The rear left leg of a toy dinosaur hides a gearbox, and this outer half closes over it. Measure from the wheel's axis on the joint plane, x outward, y back, z up. The gear case has a shoulder 14.4 mm across at x 11.6, and from it a round nose, 6.4 to 6.65 mm across, that runs out to x 16.4. Elsewhere the case stays below x 10, and under the knee ring it reaches x 7.33; it is up to 34 mm wide and runs from 17 mm below the axle to 76 mm above it with the motor's terminals, leaning 23 degrees forward. The tyre starts at x 17. The inner half has a lip 1.2 mm high and 2.5 mm holes through 1.5 mm floors at (y 9, z 23), (-40, 44) and (-45.5, 57). A knee ring, 27.6 mm across, sits at (-18.5, 42), its cap fixed from inside. Pulling the wheel outward loads the shoulder with 90 N and leans the thigh's top on the torso. Make 60,000 a year.

A pulled wheel pushes the gear case outward, and this shell has to stop it. A ring, 9.9 mm across, stands 0.15 mm off the case's shoulder. Its hole is 6.7 mm and countersunk, so the nose finds it during closing. About 32 mm² is left to bear, and 90 N gives 2.8 MPa.

The load then goes to three 2.2 mm screws. The nearest stands 25 mm from the axle, so the shell pries on it. At three times the pull, 270 N, its post sees about 25 MPa around the thread.

I mould the shell in ABS, 2 mm thick. The foot is a drum that ends 0.6 mm short of the tyre. The knee has a flat seat, 28 mm across, with a screw hole. On a plain wall the screw's head, 1.8 mm high, would end only 0.07 mm from the gear case, so a pulled case could meet it before the ring, which stands 0.15 mm off. The head therefore sinks 0.4 mm into the wall, in a recess 4.8 mm across; that leaves 0.47 mm to the case, and 1.6 mm of wall under the head. Three ribs stiffen the thigh's top. Raised plates of 1.2 and 1.7 mm dress the shin, and a 1.5 mm slot crosses the thigh.

The model, in CadQuery:

```python
"""Rear left outer shell. x points to the toy's left, y to its tail, z up; the origin is on the floor between the axles, and the brief's datum lies at (43, 62, 24)."""

import math
import cadquery as cq

WALL = 2.0
SEAM_DRAFT = 3  # of the skin, where the mould parts
DRAFT = 0.7  # of bosses, ribs and bores
TAPER = math.tan(math.radians(DRAFT))
GROOVE, GROOVE_DEPTH = 0.6, 0.5  # panel lines
LIP, LIP_HEIGHT, LIP_PLAY = 0.95, 1.2, 0.1  # stepped seam
RIB = 1.3
PLAY = 0.15  # round a piece that another one traps
FAR = 70  # beyond the widest shell
SCREW_PILOT, SCREW_CLEAR, SCREW_POST = 1.65, 2.5, 4.3
COLLAR = 1.0
LEG_SEAM, LEG_INSIDE, FOOT_X, FOOT_R = 43, 30.4, 59.4, 18.4
KNEE_R = 13.8
HEAD_SINK, HEAD_RECESS = 0.4, 4.8  # the knee screw's head sinks into the wall, so that a pulled gear case meets the ring first

# The rear leg, in (y, z)
AXLE, KNEE, KNEE_SEAT = (62, 24), (43.5, 66), 54.2
SHIN = ((46, 74), (34.5, 62), (37, 45), (41, 25), (47, 10), (62, 4), (77, 10), (83, 25), (82, 45), (75, 59), (62, 71))
SHIN_CROWN = ((48, 67), (41, 59), (43, 45), (47, 25), (52, 15), (62, 11), (72, 16), (76, 26), (75, 43), (69, 53), (58, 64))
SHIN_FULL = 3.0
THIGH = ((53, 67), (61, 84), (57, 101), (44, 110), (29, 110), (15, 101), (8, 84), (11, 66), (23, 52), (38, 54))
THIGH_CROWN = ((42, 72), (46, 82), (43, 91), (38, 96), (32, 96), (25, 91), (22, 82), (21, 71), (26, 63), (34, 64))
THIGH_X, THIGH_FULL = 58.5, 2.5
THIGH_FACETS = (((55, 18, 80), (0.79, -0.61, 0)), ((53.5, 20, 62), (0.74, -0.4, -0.54)))
THIGH_LINES = (((10, 98.5), (19, 97.5), (39, 104)), ((7, 92.5), (18, 90.5)), ((50, 107), (45, 104), (38, 88), (40.5, 79)))
SHIN_LINES = (((78.5, 15.5), (83, 14.5)),)
PLATES = (
    (1.2, ((69, 72), (62, 64), (57, 52), (66, 44.5), (77, 36), (88, 35), (88, 44.6), (71.5, 45.2), (64.8, 50.1), (70, 59.6), (82, 64.2))),
    (1.7, ((82, 62.7), (71, 58.5), (66.5, 50.5), (72, 46.5), (88, 46))),
)
SLOT = ((19.5, 90.3), (33.5, 95))
SCREWS = ((71, 47), (22, 68), (16.5, 81))
SPIGOT = (32, 100)

GEARBOX_X = 41.5
DOG_Z = (9.0, 10.6)
CLUTCH_ROOF = DOG_Z[1] + COLLAR + 0.3  # the drive axle's collar meets it when the wheel is pulled
CASE_WALL = 1.2
CASE_NOSE_D = 6.5


def rod(start, way, length, d, d_end):
    """A round post or hole; d_end tapers it."""
    return cq.Solid.makeCone(d / 2, d_end / 2, length, cq.Vector(*start), cq.Vector(*way))


def boss(at, small_x, large_x, d):
    """A post or cored hole across the toy, at (y, z), of size d at small_x, which widens by its draft."""
    length = abs(large_x - small_x)
    return rod((small_x, *at), (large_x - small_x, 0, 0), length, d, d + 2 * length * TAPER)


def faceted(*rings):
    """A solid with flat faces through rings of corners."""
    sides = [(a[k - 1], a[k], b[k], b[k - 1]) for a, b in zip(rings, rings[1:]) for k in range(len(a))]
    faces = [
        cq.Face.makeFromWires(cq.Wire.makePolygon([cq.Vector(*p) for p in corners], close=True))
        for corners in (rings[0], rings[-1], *sides)
    ]
    return cq.Solid.makeSolid(cq.Shell.makeShell(faces))


def grown(points, out):
    """A polygon with each side moved outward."""
    points = [complex(*p) for p in points]
    turn = math.copysign(1, sum((a.conjugate() * b).imag for a, b in zip(points, points[1:] + points[:1])))
    ways = [(b - a) / abs(b - a) * -1j * turn for a, b in zip(points[-1:] + points, points + points[:1])]
    moved = [p + out * (a + b) / (1 + (a.conjugate() * b).real) for p, a, b in zip(points, ways, ways[1:])]
    return [(p.real, p.imag) for p in moved]


def prism(points, x0, x1=FAR, draft=DRAFT):
    """A (y, z) polygon drawn across the toy; it widens toward x1 by the draft."""
    wider = grown(points, abs(x1 - x0) * math.tan(math.radians(draft)))
    return faceted([(x0, *p) for p in points], [(x1, *p) for p in wider])


def oblong(a0, a1, b0, b1):
    return [(a0, b0), (a1, b0), (a1, b1), (a0, b1)]


def stroke(points, width=GROOVE):
    """The polygon round a line of that width."""
    points = [complex(*p) for p in points]
    ways = [(b - a) / abs(b - a) * 1j for a, b in zip(points, points[1:])]
    sides = [width / 2 * (a + b) / (1 + (a.conjugate() * b).real) for a, b in zip(ways[:1] + ways, ways + ways[-1:])]
    return [(p.real, p.imag) for p in [p + s for p, s in zip(points, sides)] + [p - s for p, s in zip(points, sides)][::-1]]


def joined(bodies):
    return bodies[0].fuse(*bodies[1:]).clean()


def spaced(points, count):
    """Points at even steps along a finely drawn curve."""
    run = [0]
    for a, b in zip(points, points[1:]):
        run.append(run[-1] + (b - a).Length)
    spots = [points[0]]
    for k in range(1, count - 1):
        s = run[-1] * k / (count - 1)
        i = sum(r <= s for r in run) - 1
        spots.append(points[i] + (points[i + 1] - points[i]) * ((s - run[i]) / (run[i + 1] - run[i])))
    return [*spots, points[-1]]


def evenly(points):
    """A smooth closed curve through evenly spaced points."""
    steps = len(points)
    return cq.Edge.makeSpline(points, periodic=True, parameters=[k / steps for k in range(steps + 1)])


def normals(grid):
    last, wide = len(grid) - 1, len(grid[0])
    return [
        [
            (row[(j + 1) % wide] - row[j - 1]).cross(grid[min(i + 1, last)][j] - grid[max(i - 1, 0)][j]).normalized()
            for j in range(wide)
        ]
        for i, row in enumerate(grid)
    ]


def contours(outline, crown, rise, full):
    curves = [cq.Edge.makeSpline([cq.Vector(0, *p) for p in line], periodic=True) for line in (outline, crown)]
    rings = [[curve.positionAt(k / 28) for k in range(28)] for curve in curves]
    inset = sum((a - b).Length for a, b in zip(*rings)) / 28
    lean = math.tan(math.radians(SEAM_DRAFT)) * abs(rise) / inset
    arc = [(math.sin(t) ** (2 / full), 1 - math.cos(t) ** (2 / full)) for t in (k * math.pi / 120 for k in range(60))] + [(1, 1)]
    edge = spaced([cq.Vector(rise * (u + 0.06 * v) / 1.06, inset * (v + lean * u) / (1 + lean), 0) for u, v in arc], 8)
    grid = [[a + (b - a) * (p.y / inset) + cq.Vector(p.x, 0, 0) for a, b in zip(*rings)] for p in edge]
    return grid, normals(grid)


def pillow(outline, crown, face, full, out=0.0, facets=()):
    """A body that swells from its outline on the leg's seam to a flat crown at x = face, grown by out; facets are planes that slice it."""
    wires = []
    for k, (points, ways) in enumerate(zip(*contours(outline, crown, face - LEG_SEAM, full))):
        row = [p + n * out for p, n in zip(points, ways)]
        row = [cq.Vector({0: LEG_SEAM, 7: face + out}.get(k, LEG_SEAM + p.x), p.y, p.z) for p in row]
        wires.append(cq.Wire.assembleEdges([evenly(row)]))
    body = cq.Solid.makeLoft(wires)
    for point, way in facets:
        way = cq.Vector(*way).normalized()
        body = body.cut(cq.Solid.makeCylinder(150, 100, cq.Vector(*point) + way * out, way))
    return body


def armoured(body, plates, lines):
    """The skin body(0) with panel lines and raised plates (height, outline)."""
    cutters = [prism(stroke(line), LEG_SEAM - 10) for line in lines]
    skin = joined([body(0.0).cut(*cutters).clean(), body(-GROOVE_DEPTH)])
    for height, outline in plates:
        plate = body(height).intersect(prism(outline, LEG_SEAM - 10, draft=-DRAFT))
        skin = joined([skin, *plate.Solids()])
    return skin


def shin(out):
    return pillow(SHIN, SHIN_CROWN, 2 * LEG_SEAM - LEG_INSIDE, SHIN_FULL, out)


def thigh(out):
    return pillow(THIGH, THIGH_CROWN, THIGH_X, THIGH_FULL, out, THIGH_FACETS)


def barrels(out):
    """The drums at the knee and behind the wheel."""
    def drum(at, x, r):
        length = x - LEG_SEAM + out
        return rod((LEG_SEAM, *at), (1, 0, 0), length, 2 * (r + out), 2 * (r + out - 2 * TAPER * length))
    return [drum(KNEE, KNEE_SEAT + 0.3, KNEE_R - 0.3), drum(AXLE, FOOT_X, FOOT_R)]


def leg_bodies(out):
    return [shin(out), thigh(out), *barrels(out)]


def leg_body(out, bodies):
    """Half a leg, grown by out, with the flat seat of its knee ring."""
    return joined(bodies).cut(boss(KNEE, KNEE_SEAT + out, FAR, 2 * (KNEE_R + 0.2 - out))).clean()


def seam_slab(out, height):
    """The section of the leg on the seam, drawn out to that height."""
    faces = [cq.Workplane(obj=body).faces("<X").val() for body in leg_bodies(out)]
    return joined([cq.Solid.extrudeLinear(face, cq.Vector(height, 0, 0)) for face in faces])


def rebate():
    """A band along the seam between two depths under the skin."""
    height = LIP_HEIGHT + LIP_PLAY
    return seam_slab(LIP + LIP_PLAY - WALL, height).cut(seam_slab(-WALL - 0.3, height))


def screw_post(at, depth=7):
    """The boss that a screw bites in, and its pilot hole."""
    return boss(at, LEG_SEAM, FAR, SCREW_POST), boss(at, LEG_SEAM + depth, LEG_SEAM, SCREW_PILOT - 2 * TAPER * (depth - 5))


def thigh_ribs():
    """They stiffen the top of the outer shell, which leans on the torso when the wheel is pulled outward."""
    y, z = SPIGOT
    return [prism(oblong(y + step - RIB / 2, y + step + RIB / 2, z, z + 20), LEG_SEAM + LIP_HEIGHT + 0.3) for step in (-3, 3, 9)]


def make_rear_left_outer_shell():
    posts, pilots = zip(*(screw_post(at) for at in SCREWS))
    thrust_x = GEARBOX_X + CLUTCH_ROOF + CASE_WALL + PLAY  # a ring backs the gear case when the wheel is pulled
    thrust_ring = boss(AXLE, thrust_x, FAR, CASE_NOSE_D + 3.4)
    skin = [armoured(shin, PLATES, SHIN_LINES), armoured(thigh, (), THIGH_LINES), *barrels(0.0)]
    cavity = leg_body(-WALL, leg_bodies(-WALL)).cut(*posts, thrust_ring, *thigh_ribs()).clean()

    shell = (
        cq.Workplane(obj=leg_body(0.0, skin))
        .cut(cq.Workplane(obj=rebate()))
        .cut(cq.Workplane(obj=cavity))
        .cut(boss(AXLE, thrust_x - 0.5, FAR, CASE_NOSE_D + 0.2))
        .cut(rod((thrust_x - 0.1, *AXLE), (1, 0, 0), 0.7, CASE_NOSE_D + 1.3, CASE_NOSE_D - 0.1))
        .cut(prism(stroke(SLOT, 1.5), LEG_SEAM + 5))
        .cut(boss(KNEE, KNEE_SEAT - WALL + HEAD_SINK, KNEE_SEAT - WALL - 1, HEAD_RECESS))
        .cut(cq.Solid.makeCylinder(SCREW_CLEAR / 2, WALL + 1.5, cq.Vector(KNEE_SEAT + 1, *KNEE), cq.Vector(-1, 0, 0)))
    )
    for pilot in pilots:
        shell = shell.cut(pilot)
    return shell


result = make_rear_left_outer_shell()
```
